A sheet cover over a robot's rotor shaft, 2 mm thick, 400 mm wide outside and round on top about the shaft's axis, 105 mm above the deck, is open at its rear, and this part closes that end as far as it can. Just there stands a bearing block: its foot is 275 mm wide and reaches 57 mm above the deck, its screw heads, 212 mm apart, reach 70 mm, its round body measures 146 mm and its grease nipple ends 86 mm above the axis. A smaller cover over the shaft's coupling, 112 mm in radius outside, ends 63 mm behind this part and is taken off first. To be taken off, the big cover then slides back 66 mm over this block and is lifted, with the block still bolted down; it only meets splashes and thrown dirt, and ten are made a year.

The cover has to pass over the bearing block, so the opening follows the block's outline and the rest of the end is closed.

Outside, the plate has the cover's own arch, 200 mm in radius, and is welded to it all round. Inside, an arch of 108 mm radius passes the grease nipple with 22 mm to spare. Lower down the opening widens to 150 mm on each side and 62 mm of height, which clears the foot. From there its edge slopes up to the arch and passes above the screw heads.

It carries no load beyond its own weight, so 2 mm mild steel is enough, the same sheet as the cover, which makes an even weld. It is flat and needs one laser cut. The gap round the block remains open, so this is a dirt cover and not a tight seal.

The part in CadQuery (millimetres):

```python
"""Cover end."""

import cadquery as cq

COVER_T = 2
SMALL_COVER = (112, 160, 360)
BIG_COVER = (200, 425, 668)
ROTOR_Z = 105


def both_sides(half):
    """An outline that is symmetric about x = 0, from its right half."""
    return [*half, *((-x, y) for x, y in reversed(half))]


def arch(r):
    """A round-topped outline on the deck, about the rotor's axis."""
    return (
        cq.Workplane("XY")
        .moveTo(r, ROTOR_Z)
        .lineTo(r, 0)
        .lineTo(-r, 0)
        .lineTo(-r, ROTOR_Z)
        .threePointArc((0, ROTOR_Z + r), (r, ROTOR_Z))
        .close()
    )


result = (
    arch(BIG_COVER[0])
    .extrude(COVER_T)
    .cut(arch(SMALL_COVER[0] - 4).extrude(COVER_T))
    .cut(
        cq.Workplane("XY")
        .polyline(both_sides([(150, 0), (150, 62), (100, 95)]))
        .close()
        .extrude(COVER_T)
    )
)
```
